- One of two keys that share a curved slot in a transmitter's panel; pressing it clicks a switch on the board below.
- Datum: middle of the slot, z = 0 at the panel's underside, all in mm.
- Slot: 6 wide along an arc of radius 28 that bulges toward +x, with round ends centred 16.8° either side of the middle. This key has the +y half; the other key begins at the middle.
- Panel: top of the slot's collar at z = 1.8. Below it, a level seat 8 wide follows the slot.
- Switch button: 3.5 in diameter, centred at (−0.5, 5.1), top at z = −8.1, travel 0.25 at 1.6 N.
- Keys are laid into the panel, face down, before the board arrives, and must never fall out in use.
- 120,000 a year.

The switch lies 8 mm under the panel, so the key is a cap with a long tube. It is one ABS moulding, parted under its flange.

The cap is 5.4 mm wide in the 6 mm slot and stands 1.6 mm proud of the collar. A flange, 1 mm wide and 1 mm thick, lies 0.4 mm under the panel. It keeps the key in during assembly and use, and the 0.4 mm lets the key ride on its button without rubbing.

The tube is 5.9 mm thick and its 3.7 mm socket reaches 3 mm over the button. The key can rise only 0.4 mm, so it can't leave the button. A funnel at the mouth, 0.5 mm wider all round, finds the button when the board is lowered blind onto all the keys.

Cap and tube are cored from below against sink marks. A triangle sunk 0.3 mm into the top shows the direction.

With those two cores alone, the cap would be solid for 3.8 mm between the tube's core and the end at the slot's middle, against a 1.7 mm roof over the cores, and would sink there. So it has a pocket too, 0.8 mm wide, 3 mm long across the key and 3.1 mm deep, 1.1 mm from that end. That leaves at most 2 mm between one core and the next.

The cap's 1.8 mm core stands 3.96 mm from the tube's axis, and the two radii need 3.85 mm. If it stood 0.2 mm nearer, the tube would cover 0.09 mm of its mouth, an undercut. The wall between this core and the key's round end is 0.9 mm.

The model, in build123d:

```python
"""Trim key up."""

import math
from build123d import *

DRAFT = 1  # on tall moulded walls
CORE_DRAFT = 0.5  # on ribs, posts and core pins
STANDING = (Align.CENTER, Align.CENTER, Align.MIN)
TX_WALL = 1.4
TX_TOP = 14
PIVOT_Z = -2
MODULE_PIVOT = 6.5
KEY_ARC_R, KEY_ARC, KEY_W, KEY_GAP = 28, 16.8, 5.4, 0.3
KEY_TOP = 16
KEY_FLANGE, KEY_LIFT, KEY_STEM_ANGLE, KEY_TUBE_D, KEY_SOCKET_LOW = 1, 0.4, 10.5, 5.9, 1.5
KEY_FUNNEL = (0.5, 1)  # finds the switch's button: how much wider, and how deep
KEY_LOW = TX_TOP - TX_WALL - KEY_LIFT - KEY_FLANGE
TX_BOARD_TOP = PIVOT_Z - MODULE_PIVOT
TACT_H = 13
TACT_STEM = 3.5


def facing_down(z):
    """A sketch plane that looks down."""
    return Plane((0, 0, z), x_dir=(-1, 0, 0), z_dir=(0, 0, -1))


def facing_up(z):
    return Plane.XY.offset(z)


def polar(radius, angle):
    return radius * math.cos(math.radians(angle)), radius * math.sin(math.radians(angle))


def both_sides(half):
    """An outline from its half at +x."""
    return [*half, *((-x, y) for x, y in reversed(half) if x)]


def drafted(bottom_d, height, draft=CORE_DRAFT):
    """Radii and height of a post or pin that narrows as it rises."""
    return bottom_d / 2, bottom_d / 2 - height * math.tan(math.radians(draft)), height


def key_stem(hand):
    x, y = polar(KEY_ARC_R, hand * KEY_STEM_ANGLE)
    return x - KEY_ARC_R, y


def make_trim_key_down():
    """One key of a pair. Its flange, whose underside is z = 0, keeps it in the shell, and it is laid in there before the switches come."""
    stem, tube = key_stem(-1), KEY_LOW - KEY_SOCKET_LOW
    height, half, arc_axis = KEY_TOP - KEY_LOW, KEY_W / 2, Axis((-KEY_ARC_R, 0, 0), (0, 0, -1))
    top = half - height * math.tan(math.radians(DRAFT))
    with BuildSketch(Plane.XZ) as section:
        Polygon(*both_sides([(half + KEY_FLANGE, 0), (half + KEY_FLANGE, KEY_FLANGE), (half, KEY_FLANGE), (top, height)]), align=None)
        fillet(section.vertices().group_by(Axis.Y)[-1], 0.5)
    with BuildPart() as end:
        revolve(section.sketch.face().split(Plane.YZ, Keep.BOTTOM), Axis.Z, 180)
    with BuildPart() as key:
        revolve(section.sketch, arc_axis, KEY_ARC)
        with Locations((-KEY_ARC_R, 0)), PolarLocations(KEY_ARC_R, 1, -KEY_ARC):
            add(end.part)
        split(bisect_by=Plane.XZ.offset(KEY_GAP / 2))
        with Locations((-KEY_ARC_R, 0)), PolarLocations(KEY_ARC_R, 1, -KEY_ARC - 1.8):  # cored, clear of the tube
            Cone(*drafted(1.8, KEY_TOP - KEY_LOW - 1.7, DRAFT), align=STANDING, mode=Mode.SUBTRACT)
        with BuildSketch(facing_up(0)):  # pocket between the tube and the end at the slot's middle
            with Locations((0, -KEY_GAP / 2 - 1.1)):
                Rectangle(3, 0.8, align=(Align.CENTER, Align.MAX))
        extrude(amount=KEY_TOP - KEY_LOW - 1.7, taper=DRAFT, mode=Mode.SUBTRACT)
        with BuildSketch(facing_up(KEY_TOP - KEY_LOW)):
            with Locations((-KEY_ARC_R, 0)), PolarLocations(KEY_ARC_R, 1, 1.5 - KEY_ARC):
                RegularPolygon(1.2, 3, rotation=-90)
        extrude(amount=-0.3, mode=Mode.SUBTRACT)
        with Locations(stem):  # tube down to the switch
            with Locations(facing_down(0)):
                Cone(*drafted(KEY_TUBE_D, tube), align=STANDING)
            with Locations((0, 0, -tube)):
                Cylinder(TACT_STEM / 2 + 0.1, TX_BOARD_TOP + TACT_H - KEY_SOCKET_LOW, align=STANDING, mode=Mode.SUBTRACT)
                Cone(TACT_STEM / 2 + 0.1 + KEY_FUNNEL[0], TACT_STEM / 2 + 0.05, KEY_FUNNEL[1], align=STANDING, mode=Mode.SUBTRACT)
                Cone(*drafted(2.5, KEY_TOP - KEY_SOCKET_LOW - 1.7), align=STANDING, mode=Mode.SUBTRACT)
    return key.part


with BuildPart() as key:
    mirror(make_trim_key_down(), about=Plane.XZ)

result = key.part
```
